- Turning body of a six-axis arm. Datum: turning axis; x forward, y left, z up.
- Reducer below: face z = 345, spigot Ø386, sixteen M12 on Ø505. Cable pipe Ø130 on the axis, seal Ø160.
- Motor on top: z = 450 at (−125, 91), spigot Ø95, four M10 on Ø200.
- Shoulder axis along y at x 320, z 780: reducer face y = −62, spigot Ø349, thirty-two M12 on Ø376; cover face y = −8, twenty M8 on Ø392. Peak torque 13.5 kNm.
- Spring balancer's foot, z = 450: M16 at x −440 and −290, Ø16 dowels at x −365, all at y −365 and −135. Rear screws 33 kN each, shear 30 kN.
- End stop on the base: radius 302, top at z = 358, 26 kN.
- Lower arm's two end buffers: radius 296 about the shoulder axis, y −158 to −118, 46 kN; at the ends of the arm's travel they stand at −17° and 177°, counted from forward to up.
- Two circuit boards, 128 × 60 and 40 × 96, reached from the left.
- Oil inside, slurry outside; 30 yearly.

Two reducer seats at right angles, a motor and the balancer must keep their places under 13.5 kNm. I make the frame as one sand casting in ductile iron, so no joint lies between them, and machine only the seats.

The lower part is a round skirt that closes the gear chamber and holds its oil. Its deck spreads rearward into an arm under the balancer. A hollow column with an 18 mm rear wall rises to the shoulder ring, which has 24 mm of iron round the reducer, but only 12 mm at the bottom, where the column's hollow passes under it. Each shoulder screw carries 13,500/(0.188 × 32) = 2.2 kN of shear, which friction holds. The balancer's shear goes to the dowels, 15 kN each, or 75 MPa.

Bores that a reducer's O-ring enters have a 30° lead-in. The column's left side carries a flanged pocket for the boards, and a trough on the right leads the cables toward the arm. A lug 36 mm wide hangs from the skirt to meet the end stop. Two more on the shoulder ring, 50 mm deep and 37 mm wide at the root, catch the arm's buffers about 4° past its travel. There 46 kN, 26 mm out from the ring, bends them to 46,000 × 26/(50 × 37²/6) = 105 MPa, under half of what ductile iron yields at.

The part in CadQuery (millimetres):

```python
"""Frame."""

import math

import cadquery as cq


def polar(r, angle, centre=(0, 0)):
    return centre[0] + r * math.cos(math.radians(angle)), centre[1] + r * math.sin(math.radians(angle))


def circle_of(count, pcd, centre=(0, 0), first=0):
    return [polar(pcd / 2, first + 360 * k / count, centre) for k in range(count)]


SHOULDER = (320, 780)
STOCK = 3  # on cast faces that are machined
LEAD = 0.8  # lead-in chamfers
RING_LEAD = {"lead": 1.5, "ramp": 30}  # lead-in of a bore that a reducer's O-ring enters
MARK_D, MARK_DEPTH = 4, 3  # zero marks: one on each link of an axis, in line at its zero
PITCH = {5: 0.8, 8: 1.25, 10: 1.5, 12: 1.75, 16: 2}
GASKET_GAP = 0.4
G_QUARTER_D, G_HALF_D = 13.16, 20.96  # ISO 228 oil plugs
BIG_MOTOR = {"pcd": 200, "screw": 10, "spigot": 95}
REDUCER_1 = {"spigot_d": 386, "pcd": 505, "count": 16, "screw": 12}
REDUCER_2 = {"spigot_d": 349, "pcd": 376, "count": 32, "screw": 12}
CENTRE_GEAR_D = 270
PINION_1_D = 39
PIPE_D = 130
STOP_LUG, STOP_LUG_W = [(-262, 419), (-318, 419), (-318, 318), (-288, 318), (-288, 346), (-262, 346)], 36
SKIRT_R, SKIRT_FACE, DECK_UNDER, DECK, DECK_PAD = 282, 345, 405, 444, 450
MOTOR_1_SPIN = 54
MOTOR_1 = polar((CENTRE_GEAR_D + PINION_1_D + 1) / 2, MOTOR_1_SPIN + 90)
RING_R = 270
COVER_SEAT = -8
CASE_2_SEAT = -62
COVER_SCREWS = circle_of(20, 392, SHOULDER)
BOARD_BOX = [(92, 487, 14), (150, 487, 14), (150, 452, 12), (325, 452, 14), (325, 550, 22), (172, 550, 14), (172, 625, 28), (92, 625, 14)]
BOARD_ROOM = [(109, 504, 4), (167, 504, 6), (167, 466, 4), (306, 466, 4), (306, 532, 4), (155, 532, -3), (155, 608, 4), (109, 608, 4)]
BOARD_FACE = 112
BOARD_COVER_SCREWS = [(101, 497), (159, 461), (315, 462), (314, 539), (163, 594), (101, 616)]
FORK_LIFT_HOLES = [(85, 424), (-120, 424)]
DECK_SIDE, LIFTING_BOSS = 286, polar(266, 68, SHOULDER)
DECK_PLUG, LEVEL_PLUG = (-170, -60), (0, 392)  # oil of axis 1
COLUMN_BACK, COLUMN_WALL, LEAD_WAY, LEAD_WAY_D = 88, 18, (-75, 520), 50  # way of the leads to the boards
TROUGH_FLOOR = 448
CLAMP_AT = (175, -285)
CLAMP_SPIN = -35
CLAMP_SCREWS = circle_of(2, 104, CLAMP_AT, 90 + CLAMP_SPIN)
BALANCER_Y = -250
CRADLE_SCREWS, CRADLE_DOWELS = ([(x, BALANCER_Y + y) for x in rows for y in (-115, 115)] for rows in ((-440, -290), (-365,)))  # at full lean a rear screw holds 33 kN, a dowel 15
CRADLE_DOWEL = (16, 40)
PLANES = {"X": "YZ", "Y": "XZ", "Z": "XY"}
MIDDLE = ((0, 0),)


def point(axis, level, spot=(0, 0)):
    u, v = spot
    return {"X": (level, u, v), "Y": (u, level, v), "Z": (u, v, level)}[axis]


def outline(path, corners):
    """Draws a closed outline of (u, v, size) corners: rounded by a radius, or cut off if the size is negative."""
    bends = []
    for before, corner, after in zip(corners[-1:] + corners[:-1], corners, corners[1:] + corners[:1]):
        here, size = cq.Vector(*corner[:2]), corner[2] if len(corner) > 2 else 0
        back, on = (cq.Vector(*before[:2]) - here).normalized(), (cq.Vector(*after[:2]) - here).normalized()
        half = back.getAngle(on) / 2
        reach = size / math.tan(half) if size > 0 else -size
        crown = [here + (back + on).normalized() * (size / math.sin(half) - size)] if size > 0 else []
        bends.append([(p.x, p.y) for p in ([here + back * reach, *crown, here + on * reach] if size else [here])])
    path = path.moveTo(*bends[0][0])
    for bend, following in zip(bends, bends[1:] + bends[:1]):
        if len(bend) == 3:
            path = path.threePointArc(bend[1], bend[2])
        elif len(bend) == 2:
            path = path.lineTo(*bend[1])
        if math.dist(bend[-1], following[0]) > 1e-5:
            path = path.lineTo(*following[0])
    return path.close()


def sketch(axis, level, corners):
    return outline(cq.Workplane(PLANES[axis], origin=point(axis, level)), corners)


def pad(axis, start, end, corners, edge=0, first_edge=0):
    """Extrudes an outline from start to end, and rounds its rim at the end (edge) and at the start (first_edge)."""
    block = sketch(axis, start, corners).extrude(start - end if axis == "Y" else end - start)
    last, first = (">", "<") if end > start else ("<", ">")
    if edge:
        block = block.faces(last + axis).edges().fillet(edge)
    if first_edge:
        block = block.faces(first + axis).edges().fillet(first_edge)
    return block


def turn(axis, profile, spots=MIDDLE):
    """Revolves a profile of (radius, level) about the axis through each spot."""
    out = cq.Vector(*point(axis, 0, polar(1, 263)))
    plane = cq.Plane((0, 0, 0), out, out.cross(cq.Vector(*point(axis, 1))))
    body = outline(cq.Workplane(plane), profile).revolve(360, (0, 0, 0), (0, 1, 0)).val()
    return cq.Workplane().newObject([body.moved(cq.Location(cq.Vector(*point(axis, 0, spot)))) for spot in spots])


def boss(axis, start, end, d, spots=MIDDLE, edge=0):
    return turn(axis, [(0, start), (d / 2, start), (d / 2, end, edge), (0, end)], spots)


def bore(axis, start, end, d, spots=MIDDLE, lead=LEAD, ramp=45):
    """A bore with a lead-in chamfer at its start."""
    r, depth = d / 2, math.copysign(lead / math.tan(math.radians(ramp)), end - start)
    return turn(axis, [(0, start), (r + lead, start), (r, start + depth), (r, end), (0, end)], spots)


def tapped(axis, start, end, d, spots):
    """Blind tapped holes, with the tap drill going on beyond the thread."""
    r = round(d - PITCH[d] + 0.001, 1) / 2
    drilled_end = end + math.copysign(2.5 * PITCH[d], end - start)
    return turn(axis, [(0, start), (d / 2, start), (d / 2, end), (r, end), (r, drilled_end), (0, drilled_end)], spots)


def case_screws(reducer, centre=(0, 0)):
    return circle_of(reducer["count"], reducer["pcd"], centre, 180 / reducer["count"])


def lug_outline(centre, angle, root, tip, width):
    """A stop lug that stands out radially."""
    return [(*polar(across, angle + 90, polar(r, angle, centre)), 6) for r, across in ((root, -width * 0.8), (tip, -width / 2), (tip, width / 2), (root, width * 0.8))]


def frame_skin():
    columns = [(DECK_UNDER, 330, 40), (470, 402, 22), (545, 474, 2), (630, 530, -14), (720, 560, -30)]  # z, front, left
    column = cq.Solid.makeLoft([sketch("Z", z, [(COLUMN_BACK, -152, 14), (x, -152, 14), (x, y, 85), (COLUMN_BACK, y, 24)]).val() for z, x, y in columns])
    skin = (
        turn("Y", [(0, 0), (232, 0, 12), (RING_R, -48, 70), (RING_R, -146, 18), (0, -146)], [SHOULDER])
        .union(cq.Workplane(obj=column))
        .union(pad("Y", -140, -382, [(120, DECK_UNDER), (290, DECK_UNDER, 30), (518, 606, 120), (538, 690, 9), (514, 690, 9), (470, 620, 150), (400, 575, 150), (120, 470, 20)], edge=6))  # cable trough
        .union(turn("Z", [(0, SKIRT_FACE - STOCK), (SKIRT_R - 6, SKIRT_FACE - STOCK), (SKIRT_R - 6, DECK_UNDER - 4), (SKIRT_R, DECK_UNDER - 4), (SKIRT_R, DECK + 2, 24), (0, DECK + 2)]))
        .union(boss("Z", SKIRT_FACE - STOCK, DECK_UNDER, 26, circle_of(32, 2 * SKIRT_R - 28)))
        .union(pad("Z", DECK_UNDER, DECK, [(135, DECK_SIDE - 3, 10), (-228, DECK_SIDE - 3, 20), (-285, 20, 60), (-472, -90, 40), (-472, -410, 40), (-250, -410, 80), (-60, -262, 80), (135, -200, 10)], edge=6))
        .union(boss("Y", DECK_SIDE - 20, DECK_SIDE + STOCK, 36, FORK_LIFT_HOLES))
        .union(pad("Z", DECK - 10, DECK_PAD + STOCK, [(*corner, 14) for corner in circle_of(4, 238, MOTOR_1, 45 + MOTOR_1_SPIN)]))
        .union(boss("Z", DECK - 10, DECK_PAD - 1, 168))
        .union(boss("Z", DECK - 10, DECK_PAD + STOCK, 52, CRADLE_SCREWS + CRADLE_DOWELS))
        .union(pad("Y", -30, BOARD_FACE + STOCK, BOARD_BOX))
    )
    for angle in (-28, 188):
        skin = skin.union(pad("Y", -100, -150, lug_outline(SHOULDER, angle, 250, 314, 26), edge=4, first_edge=4))
    return (
        skin
        .union(boss("Y", -108, -32, 48, [LIFTING_BOSS], edge=6))  # lifting boss
        .union(pad("X", -STOP_LUG_W / 2, STOP_LUG_W / 2, STOP_LUG, edge=3, first_edge=3))  # meets the stop pin
    )


def frame_room():
    lip_1, pipe = REDUCER_1["spigot_d"] / 2 - STOCK, PIPE_D / 2 + 3
    lip_2 = REDUCER_2["spigot_d"] / 2 - STOCK
    return (
        turn("Z", [(0, 300), (lip_1, 300), (lip_1, 364), (236, 364, 8), (236, 422, 14), (pipe, 422), (pipe, 480), (0, 480)])
        .union(boss("Z", 400, 480, BIG_MOTOR["spigot"] - 2 * STOCK, [MOTOR_1]))
        .union(turn("Y", [(0, 40), (224, 40), (224, COVER_SEAT + STOCK), (lip_2, COVER_SEAT + STOCK), (lip_2, CASE_2_SEAT - STOCK), (246, CASE_2_SEAT - STOCK, 14), (246, -156), (0, -156)], [SHOULDER]))
        .union(pad("Y", -154, -358, [(100, TROUGH_FLOOR), (300, TROUGH_FLOOR, 20), (368, 505), (560, 505), (560, 720), (100, 720)], edge=10))
        .union(pad("Y", -132, -24, [(COLUMN_BACK + COLUMN_WALL, 450, 12), (280, 450, 12), (300, 428, 12), (328, 428, 12), (408, 514, 8), (200, 530, 40), (COLUMN_BACK + COLUMN_WALL, 600, 8)], edge=7, first_edge=7))
        .union(pad("Y", -50, BOARD_FACE + 30, BOARD_ROOM))
        .union(boss("X", 70, 130, LEAD_WAY_D, [LEAD_WAY]))
    )


FRAME_CUTS = [
    boss("Z", SKIRT_FACE - STOCK, SKIRT_FACE, 572),
    bore("Z", SKIRT_FACE, 365, REDUCER_1["spigot_d"], **RING_LEAD),
    tapped("Z", SKIRT_FACE, SKIRT_FACE + 26, REDUCER_1["screw"], case_screws(REDUCER_1)),
    boss("Z", DECK_PAD + STOCK, DECK_PAD, 236, [MOTOR_1]),
    boss("Z", DECK_PAD + STOCK, DECK_PAD, 66, CRADLE_SCREWS + CRADLE_DOWELS),
    tapped("Z", DECK_PAD, DECK_PAD - 32, 16, CRADLE_SCREWS),
    boss("Z", DECK_PAD, DECK_PAD - CRADLE_DOWEL[1] / 2, CRADLE_DOWEL[0], CRADLE_DOWELS),
    bore("Z", DECK_PAD, DECK_PAD - 30, BIG_MOTOR["spigot"], [MOTOR_1]),
    tapped("Z", DECK_PAD, DECK_PAD - BIG_MOTOR["screw"] - 6, BIG_MOTOR["screw"], circle_of(4, BIG_MOTOR["pcd"], MOTOR_1, 45 + MOTOR_1_SPIN)),
    boss("Z", DECK + 2, DECK + 1, 32, [DECK_PLUG]),
    boss("Z", DECK + 1, 422, G_HALF_D, [DECK_PLUG]),
    bore("Z", 422, 436, 160),
    boss("Y", CASE_2_SEAT - STOCK, CASE_2_SEAT, 410, [SHOULDER]),
    bore("Y", CASE_2_SEAT, COVER_SEAT + STOCK + 1, REDUCER_2["spigot_d"], [SHOULDER], **RING_LEAD),
    tapped("Y", CASE_2_SEAT, CASE_2_SEAT + 21, REDUCER_2["screw"], case_screws(REDUCER_2, SHOULDER)),
    boss("Y", COVER_SEAT + STOCK, COVER_SEAT, 442, [SHOULDER]),
    tapped("Y", COVER_SEAT, COVER_SEAT - 16, 8, COVER_SCREWS),
    pad("Y", BOARD_FACE + STOCK, BOARD_FACE - GASKET_GAP, [(75, 451, 28), (345, 451, 28), (345, 642, 28), (75, 642, 28)]),
    tapped("Y", BOARD_FACE - GASKET_GAP, BOARD_FACE - 12, 5, BOARD_COVER_SCREWS),
    tapped("Y", -32, -60, 16, [LIFTING_BOSS]),
    boss("Y", DECK_SIDE + STOCK, DECK_SIDE, 44, FORK_LIFT_HOLES),
    tapped("Y", DECK_SIDE, DECK_SIDE - 26, 16, FORK_LIFT_HOLES),
    tapped("Y", DECK_SIDE - 3, DECK_SIDE - 17, 8, [(x, 424) for x in (15, -18, -51)]),
]
FRAME_HOLES = [
    tapped("Z", TROUGH_FLOOR, TROUGH_FLOOR - 14, 8, CLAMP_SCREWS),
    boss("X", -SKIRT_R, -235, G_QUARTER_D, [LEVEL_PLUG]),
    boss("Z", SHOULDER[1] + RING_R + 1, SHOULDER[1] + RING_R - MARK_DEPTH, MARK_D, [(SHOULDER[0], -122)]),  # zero mark
]

frame = frame_skin().cut(frame_room())
for chips in FRAME_CUTS + FRAME_HOLES:
    frame = frame.cut(chips)

result = frame
```
